- Job: carries a shelf-mounted robot arm and leads its cables in. 150 a year.
- Datum: turning axis and shelf top; x points backward.
- Shelf: M20 anchors at (±270, ±198) and (±198, ±270), 12 mm pins at (±249, ±249). Its front edge is at x = −350.
- Reducer: its fixed carrier has a 310 mm spigot, seats at height 140 and takes sixteen M16 screws from below on a 260 mm circle. Its turning case, 454 mm across, ends at height 158.
- Cable sleeve: 146 mm flange seated at height 128, four M5 on a 126 mm circle.
- A turret lug sweeps radius 253 to 295, down to height 137.
- Stop lever: M12 pivot at x = 385, height 145, swinging 21° each way. It is 20 mm thick and tapers from a 20 mm radius at the pivot to an 8 mm radius 115 mm away.
- Connector box: on a face at x = 366, M6 at y = ±138, heights 22 and 112.
- Cable entry: a frame of 147 × 58 mm on the rear face of a bulkhead, at x = 306, M5 at y = ±65, heights 49 and 81.
- Inside, screwed on from below at x = 205, height 62: conduit guide, M4 at y = −59 and −9; earth lug, M6 at y = 8.
- Mastering gauge: 6 mm pin at x = 0, y = 264, height 112.
- Load: 26 kN m of tilt in an emergency stop, 7.8 kN m of twist.
- Old reducer grease must drain out. Indoors, IP54.

The base joins a wide anchor pattern to a 310 mm register, so I make it a hollow cone. It is sand cast in ductile iron: at 150 a year a pattern pays, and one casting includes the cable duct and the stop's block.

With the arm over a corner, the worst anchor sees 26 kN m × 331 mm / 448,000 mm² = 19 kN, which an M20 holds easily. The foot is 42 mm thick there. Only four corner pads touch the shelf; the rest of the underside stands 7 mm clear, so there is less to face.

The wall is 23 mm at the foot. The cone narrows to 456 mm at the top, inside the sweeping lug, and ends at height 155, 3 mm under the turning case. A 35 mm deck takes the reducer's screws.

The lever's pocket is cast into a block behind the lug's path, and its side walls limit the swing. A sump beside the sleeve and a drilled passage between two carrier screws lead the grease to a plug in the cone.

The part in build123d (millimetres):

```python
"""Base."""

import math
from functools import cache
from typing import NamedTuple
from build123d import *

ADD, CUT, KEEP = Mode.ADD, Mode.SUBTRACT, Mode.INTERSECT
STOCK = 3  # on the machined faces of castings
PITCH = {3: 0.5, 4: 0.7, 5: 0.8, 6: 1, 8: 1.25, 10: 1.5, 12: 1.75, 16: 2}
TAP_DRILL = {3: 2.5, 4: 3.3, 5: 4.2, 6: 5, 8: 6.8, 10: 8.5, 12: 10.2, 16: 14}
CLEARANCE = {3: 3.4, 4: 4.5, 5: 5.5, 6: 6.6, 8: 9, 10: 11, 12: 13.5, 16: 17.5}


def polar(r, angle):
    return r * math.cos(math.radians(angle)), r * math.sin(math.radians(angle))


def circle_of(r, count, start=0):
    return tuple(polar(r, start + k * 360 / count) for k in range(count))


def box_corners(x0, x1, y0, y1, r=0):
    return [(x, y, r) for x, y in ((x0, y0), (x1, y0), (x1, y1), (x0, y1))]


def frame(origin, out, x=None):
    """A place whose z points along out."""
    return Plane(origin, x_dir=x or ((0, 1, 0) if abs(out[0]) > 0.9 else (1, 0, 0)), z_dir=out).location


def spots(place, points, z=0, flip=False):
    """Places of holes or screws, z pointing out of the metal."""
    return [place * Pos(x, y, z) * Rot(180 * flip, 0, 0) for x, y in points]


def outline(plane, points):
    """A polygon; a third number rounds its corner."""
    with BuildSketch(plane) as sketch:
        Polygon(*[p[:2] for p in points], align=None)
        for p in points:
            if len(p) > 2 and p[2]:
                fillet(sketch.vertices().sort_by_distance((p[0], p[1], 0))[0], p[2])
    return sketch.sketch


def hull(plane, a, ra, b, rb):
    """Two circles and the tangents between them."""
    way = math.degrees(math.atan2(b[1] - a[1], b[0] - a[0]))
    turn = math.degrees(math.acos((ra - rb) / math.dist(a, b)))
    on = lambda c, r, angle: Vector(*c) + Vector(*polar(r, way + angle))
    with BuildSketch(plane) as sketch:
        with BuildLine():
            ThreePointArc(on(a, ra, turn), on(a, ra, 180), on(a, ra, -turn))
            Line(on(a, ra, -turn), on(b, rb, -turn))
            ThreePointArc(on(b, rb, -turn), on(b, rb, 0), on(b, rb, turn))
            Line(on(b, rb, turn), on(a, ra, turn))
        make_face()
    return sketch.sketch


def prism(place, points, z0, z1, mode=ADD):
    plane = Plane(place).offset(z0)
    extrude(outline(plane, points), z1 - z0, dir=plane.z_dir, mode=mode)


def along_x(points, x0, x1, mode=ADD):
    prism(Plane.YZ.location, points, x0, x1, mode)


def along_y(points, y0, y1, mode=ADD):
    prism(Plane.XZ.location, points, -y1, -y0, mode)


def along_z(points, z0, z1, mode=ADD):
    prism(Pos(), points, z0, z1, mode)


def spin(profile, place=Pos(), mode=ADD):
    """Revolves (radius, height) about the z of a place."""
    revolve(outline(Plane(place * Rot(90, 0, 0)), profile), Axis(place), mode=mode)


def rod(d, z0, z1, place=Pos(), mode=ADD):
    with Locations(*[p * Pos(0, 0, (z0 + z1) / 2) for p in (place if isinstance(place, list) else [place])]):
        Cylinder(d / 2, abs(z1 - z0), mode=mode)


def pad(place, length, width, height):
    """A round-ended cast boss under a place, with draft."""
    a, b = ((width - length) / 2, 0), ((length - width) / 2, 0)
    levels = ((0, -2), (-2, 0), (-height, 0.08 * height))
    loft([hull(Plane(place).offset(z), a, width / 2 + grow, b, width / 2 + grow) for z, grow in levels], ruled=True)


class Seat(NamedTuple):
    """A machined face or bore: all within d is cut away from the floor (the place) up to height; inside hollow there is nothing to cut."""
    place: Location
    d: float
    height: float
    hollow: float = 0
    lead: float = 0  # chamfer at the mouth of a fit
    stud: float = 0  # diameter of a spigot that is left standing


class Holes(NamedTuple):
    """Like holes, drilled d to depth; tapped to thread_depth, or reamed."""
    places: list
    d: float
    depth: float
    thread: float = 0
    thread_depth: float = 0
    pitch: float = 0
    reamed: bool = False


def tapped(places, size, depth):
    return Holes(places, TAP_DRILL[size], depth + 3 * PITCH[size], size, depth, PITCH[size])


def passing(places, size, depth):
    return Holes(places, CLEARANCE[size], depth + 1)


def reamed(places, d, depth):
    return Holes(places, d, depth, reamed=True)


def zero_hole(place):
    """One of a pair across a joint: the two pins of the mastering gauge enter only at the axis's mastering angle"""
    return reamed([place], 6, 8)


def cutter_shape(cut):
    """The room that one seat or hole leaves, about z."""
    if isinstance(cut, Seat):
        r, top = cut.d / 2, cut.height
        wall = [(r, top - cut.lead), (r + cut.lead, top)] if cut.lead else [(r, top)]
        profile = [(cut.stud / 2, 0), (r, 0), *wall, (cut.stud / 2, top)]
    else:
        r, mouth = cut.d / 2, (cut.thread or cut.d) / 2
        step = [(r, -cut.thread_depth), (mouth, -cut.thread_depth)] if cut.thread else []
        profile = [(0, -cut.depth - 0.6 * r), (r, -cut.depth), *step, (mouth, 1), (0, 1)]
    with BuildPart() as room:
        spin(profile)
    return room.part


def machine(cuts):
    """Cuts seats and holes from the piece that is being built."""
    seats = [cutter_shape(cut).moved(cut.place) for cut in cuts if isinstance(cut, Seat)]
    holes = [room.moved(p) for cut in cuts if isinstance(cut, Holes) for room in [cutter_shape(cut)] for p in cut.places]
    for rooms in filter(None, (seats, holes)):
        add(rooms, mode=CUT)


class Reducer(NamedTuple):
    """The case's mounting face lies at z = 0, its pilot behind it, and the carrier's face at z = face."""
    name: str
    ratio: float
    flange: float
    flange_length: float
    pilot: float
    pilot_length: float
    nose: float
    nose_length: float
    face: float
    bearing: tuple  # bore, outside and width of the two main bearings
    sun: float
    crank_circle: float
    case_bolts: tuple
    case_screw: int
    case_sink: float  # depth of the heads' counterbores; None where the flange is tapped
    carrier_bolts: tuple
    carrier_screw: int
    carrier_sink: float  # depth of the heads' counterbores where the screws pass through from behind; None where it is tapped
    spurs_at: float
    kg: float


R1 = Reducer("hollow cycloidal reducer size 320, 35.61:1", 35.61, 454, 57, 380, 47, 454, 57, 75, (310, 350, 22), 120, 210, circle_of(208, 18, 10), 12, 14,
             circle_of(130, 16), 16, None, -46, 80)
J1_MOTOR_ANGLE = 34
J1_CASE = frame((0, 0, 215), (0, 0, -1), (*polar(1, J1_MOTOR_ANGLE), 0))
CONDUIT, SMALL_CONDUIT = 32, 17
CLAMP_SPAN = {CONDUIT: 25, SMALL_CONDUIT: 16}


def clamp_screws(place, z=0, d=CONDUIT):
    return spots(place, [(-CLAMP_SPAN[d], 0), (CLAMP_SPAN[d], 0)], z)


FOOT, FOOT_R, FOOT_RELIEF, FOOT_TOP, FOOT_PAD = 328, 376, 7, 30, 42
CONE_R, NECK_R, BASE_TOP, BASE_WALL, DECK = 297, 228, 155, 23, 105
FLOOR_BOLTS = [(sx * a, sy * b) for a, b in ((270, 198), (198, 270)) for sx in (1, -1) for sy in (1, -1)]
DUCT_END, DUCT_HALF, BOX_HALF, BOX_BOTTOM, BOX_TOP = 366, 106, 150, 9, 125
BOX_FACE = frame((DUCT_END, 0, (BOX_BOTTOM + BOX_TOP) / 2), (1, 0, 0))
BOX_BOLTS = [(y, z) for y in (-138, 138) for z in (-45, 45)]
LEVER, LEVER_SWING, LEVER_LENGTH, LEVER_ENDS = Pos(385, 0, 145), 21, 115, (20, 8)
LEVER_TAPER = math.degrees(math.asin((LEVER_ENDS[0] - LEVER_ENDS[1]) / LEVER_LENGTH))
J1_SLEEVE = J1_CASE * Pos(0, 0, R1.face + 12) * Rot(180, 0, 0)
J1_SLEEVE_FLANGE, J1_SLEEVE_BOLTS = 146, circle_of(63, 4, 45)
BASE_CLAMP = frame((205, -34, 62), (0, 0, -1), (0, 1, 0))  # guide of the harness
BULKHEAD, BULKHEAD_T = frame((306, 0, 65), (1, 0, 0)), 10  # it shuts the connector box off from the hollow base, and the cables are gripped in it
BULKHEAD_BOLTS = [(x, y) for x in (-65, 65) for y in (-16, 16)]
J1_ZERO = [frame((0, 264, 112), (0, 1, 0)), frame((0, 254, 228), (0, 1, 0))]  # in base and turret
BASE_EARTH = BASE_CLAMP * Pos(42, 0) * Rot(0, 0, 90)
J1_CARRIER_SCREWS = spots(J1_CASE, R1.carrier_bolts, J1_CASE.position.Z - DECK)
DRAIN_WAY, DRAIN_THREAD, DRAIN_PITCH = J1_SLEEVE * Rot(0, 0, 3.5 * 360 / len(R1.carrier_bolts)), 14, 1.5
J1_SUMP, J1_DRAIN = Seat(DRAIN_WAY * Pos(84, 0), 32, 12), DRAIN_WAY * frame((237, 0, 0), (1, 0, 0))


@cache
def base_casting():
    seat = J1_CASE.position.Z - R1.face
    with BuildPart() as base:
        along_z(box_corners(-FOOT, FOOT, -FOOT, FOOT), FOOT_RELIEF, FOOT_TOP)
        for turn in range(0, 360, 90):
            prism(Rot(0, 0, turn), [(150, FOOT), (150, 250), (250, 150), (FOOT, 150), (FOOT, FOOT)], -STOCK, FOOT_RELIEF)
            prism(Rot(0, 0, turn + 45), [(270, -78), (FOOT_R, -86), (FOOT_R + 20, 0), (FOOT_R, 86), (270, 78)], FOOT_TOP, FOOT_PAD + STOCK)
        rod(2 * FOOT_R, -STOCK, BASE_TOP, mode=KEEP)
        spin([(0, FOOT_TOP - 1), (CONE_R + 6, FOOT_TOP - 1), (CONE_R + 6, FOOT_TOP), (CONE_R, FOOT_TOP + 5, 6), (CONE_R - 1, 56, 20), (NECK_R, BASE_TOP, 5),
              (0, BASE_TOP)])
        duct = [(200, DUCT_HALF), (319, DUCT_HALF, 8), (DUCT_END - 12, BOX_HALF, 5), (DUCT_END, BOX_HALF)]
        along_z(duct + [(p[0], -p[1], *p[2:]) for p in duct[::-1]], BOX_BOTTOM, BOX_TOP)
        # block of the swinging stop, with the pocket that limits its swing
        along_y([(310, BOX_TOP - 4), (DUCT_END - 2, BOX_TOP - 4), (DUCT_END - 2, BOX_TOP + 1), (414, BOX_TOP + 1, 2), (392, 162, 5), (312, 162, 5)], -54, 54)
        wall = [(Rot(0, 0, LEVER_TAPER - LEVER_SWING) * Pos(x, LEVER_ENDS[0])).position for x in (-25, -90)]
        side = [(40, wall[0].Y), *[(p.X, p.Y) for p in wall]]
        prism(LEVER, side + [(x, -y) for x, y in side[::-1]], 0, 40, CUT)
        # hollow cone and cable duct
        spin([(0, -STOCK), (CONE_R - BASE_WALL, -STOCK), (CONE_R - BASE_WALL - 2, 48, 20), (NECK_R + 4, DECK + 6, 10), (162, DECK + 6), (158, DECK - STOCK),
              (48, DECK - STOCK),
              (48, seat - 12 + STOCK), (J1_SLEEVE_FLANGE / 2 - STOCK, seat - 12 + STOCK), (J1_SLEEVE_FLANGE / 2 - STOCK, seat + STOCK),
              (R1.bearing[0] / 2 - STOCK, seat + STOCK),
              (R1.bearing[0] / 2 - STOCK, BASE_TOP), (0, BASE_TOP)], mode=CUT)
        along_x(box_corners(-DUCT_HALF + 16, DUCT_HALF - 16, BOX_BOTTOM + 14, BOX_TOP - 18, 8), 180, DUCT_END, CUT)
        prism(BULKHEAD, box_corners(-DUCT_HALF + 8, DUCT_HALF - 8, -48, 48), -BULKHEAD_T, 0)
        prism(BULKHEAD, box_corners(-56, 56, -23, 23, 5), -BULKHEAD_T, 0, CUT)
        pad(J1_ZERO[0], 30, 20, 20)
        rod(22, 0, 24, J1_DRAIN, CUT)
        prism(BASE_CLAMP, box_corners(-33, 52, -10, 10, 5), BASE_CLAMP.position.Z - DECK - 10, 0)
    return base.part


BASE_CUTS = [
    *[Seat(p, 270, STOCK) for p in spots(Pos(), circle_of(335, 4, 45), 0, True)],
    Seat(Pos(0, 0, DECK) * Rot(180, 0, 0), 330, STOCK, 90),
    *[Seat(p, 44, STOCK) for p in spots(Pos(), FLOOR_BOLTS, FOOT_PAD)],
    Seat(J1_CASE * Pos(0, 0, R1.face) * Rot(180, 0, 0), R1.bearing[0], BASE_TOP - J1_CASE.position.Z + R1.face, J1_SLEEVE_FLANGE - 8, 1),
    Seat(J1_SLEEVE, J1_SLEEVE_FLANGE, 12, 90, 0.5),
    J1_SUMP,
    Holes([J1_DRAIN], DRAIN_THREAD - DRAIN_PITCH, 143, DRAIN_THREAD, 12, DRAIN_PITCH),
    Holes(spots(Pos(), FLOOR_BOLTS, FOOT_PAD), 24, FOOT_PAD + 1),  # for M20 anchors
    reamed(spots(Pos(), circle_of(352, 4, 45), FOOT_PAD + STOCK), 12, FOOT_PAD + 6),
    passing(J1_CARRIER_SCREWS, 16, 35),
    tapped(spots(J1_SLEEVE, J1_SLEEVE_BOLTS), 5, 12),
    tapped(spots(BOX_FACE, BOX_BOLTS), 6, 14),
    tapped(spots(BULKHEAD, BULKHEAD_BOLTS), 5, BULKHEAD_T + 2),
    zero_hole(J1_ZERO[0]),
    Holes([LEVER], TAP_DRILL[12], 26, 12, 23, PITCH[12]),
    tapped(clamp_screws(BASE_CLAMP), 4, 8),
    tapped([BASE_EARTH], 6, 12),
]

with BuildPart() as base:
    add(base_casting())
    machine(BASE_CUTS)

result = base.part
```
